A belt drive on a moving carriage needs a guard over its top and rear end. Datum is the axis of a fixed 40 mm screw, and the front face of a bearing housing 45 mm thick, whose top is 72 mm above the axis.

The pulley, 118 mm across with its belt, ends 82 mm behind that front face. A vertical carriage plate lies 61 mm to one side of the axis and a flat side guard 63 mm to the other. The top of a horizontal arm, 84 mm below the axis, closes the bottom. A 12 mm cable leaves rearward, 54 mm beside the axis and 77 below it, on the side away from the plate.

Fingers must not reach the belt. Left and right carriages need one each: 24 a year.

One bend does the job. A 3 mm S235 sheet runs back from the housing, level with its top, and turns down to the arm. Being steel, it can be welded to the carriage plate and painted with it.

The end wall stands 270 mm behind the datum, about 185 mm from the pulley. The openings in it can therefore stay generous. The screw has a 46 mm hole, 3 mm clear all round. The cable passes a notch 18 wide and 20 high at the lower corner.

Both lower corners are notched, so the same piece fits left and right carriages. Its width of 122 fills the space from the plate to within 2 mm of the side guard. Under the top there is 10 mm over the belt.

CAD program (build123d, mm):

```python
"""Belt hood. Over the pulley and down to the arm. Screw and cable pass further from the belt than a finger reaches."""

from build123d import *

def pair(half, middle=0):
    return (middle - half, middle + half)


T3 = 3.04
T25 = 25.4
SKIM = 2  # what the mill takes off a seat after welding
ARM_Z = 553
SCREW_D = 40
HOUSING_THICK = 45
HOUSING_WIDTH = 126
HOUSING_Z = (-198, -69, 72)
Y_SCREW_Z = 650
SHIELD_WIDTH = HOUSING_WIDTH - 2 * SKIM
GUARD_X, GUARD_ARM_Z, GUARD_GAP = (130, 165, 270), pair(T25 / 2, ARM_Z - Y_SCREW_Z), 3  # the side guard ends at these three lengths before, below and above the arm; the hood ends at the last
BELT_HOOD_PATH = [(GUARD_X[2], GUARD_ARM_Z[1]), (GUARD_X[2], HOUSING_Z[2]), (HOUSING_THICK + 1, HOUSING_Z[2])]


def rounded(plane, width, height, radius, at=(0, 0)):
    with BuildSketch(plane) as sketch:
        with Locations(at):
            RectangleRounded(width, height, radius)
    return sketch.sketch


def folded(plane, path, thick):
    """The section of a folded sheet: the metal lies left of path, and each bend's inside radius is one thickness."""
    points = [Vector(*p) for p in path]
    ways = [(b - a).normalized() for a, b in zip(points, points[1:])]
    lefts = [Vector(-w.Y, w.X) for w in ways]
    shifts = [lefts[0], *((a + b) / (1 + a.dot(b)) for a, b in zip(lefts, lefts[1:])), lefts[-1]]
    others = [p + s * thick for p, s in zip(points, shifts)]
    with BuildSketch(plane) as sketch:
        Polygon(*[(p.X, p.Y) for p in points + others[::-1]], align=None)
        for k in range(1, len(points) - 1):
            outer, inner = (points[k], others[k]) if ways[k - 1].cross(ways[k]).Z > 0 else (others[k], points[k])
            for corner, radius in ((outer, 2 * thick), (inner, thick)):
                fillet(sketch.vertices().sort_by_distance(corner)[0], radius)
    return sketch.sketch


def slab(sketch, thick, mode=Mode.ADD):
    """Extrudes a sketch evenly to both sides."""
    extrude(sketch, amount=thick / 2, both=True, mode=mode)


def pierce(plane, d, spots):
    """Holes right through, square to the plane."""
    with Locations(plane), Locations(*spots):
        Hole(d / 2)


with BuildPart() as part:
    slab(folded(Plane.XZ, BELT_HOOD_PATH, T3), SHIELD_WIDTH)
    pierce(Plane.YZ, SCREW_D + 2 * GUARD_GAP, [(0, 0)])
    for y in pair(HOUSING_WIDTH / 2):
        slab(rounded(Plane.YZ.offset(GUARD_X[2]), 40, 40, 4, (y, GUARD_ARM_Z[1])), 2 * T3, Mode.SUBTRACT)

result = part.part
```
